A track frame's inner plate, 3 mm of aluminium, stands 14 mm off the aluminium side of an equipment box. The axle boss sets that distance near the drive wheel; this part must hold the same distance at one bolting point 102 mm from the wheel's axis. An M8 screw comes from inside the box, passes its 10 mm wall, this part and the plate through 9 mm holes, and pulls into a threaded spacer with up to 10 kN. Nothing else stands near. It sits outdoors in mud and rain, and 20 are needed a year.

Only the length matters for function: 14 mm, the same as the boss, or the screw would bend the 3 mm plate. The rest is a ring that stands the clamping force.

A bore of 9 mm matches the holes on either side and lets the screw find its thread. With 16 mm outside and 0.5 mm chamfers, each end bears on a ring from 10 to 15 mm across, 98 mm². At 10 kN that is 102 MPa, well under the yield of 6061-T6, and aluminium against the aluminium plates avoids a corroding pair in the wet.

It is turned from bar in two chuckings, with both ends faced square. It has no thread, so it drops over the screw either way round.

The part in CadQuery (millimetres):

```python
"""End standoff."""

import cadquery as cq

BOSS_FLANGE = 14

result = (
    cq.Workplane("XY")
    .circle(16 / 2)
    .circle(9 / 2)
    .extrude(BOSS_FLANGE)
    .edges("%CIRCLE")
    .chamfer(0.5)
)
```
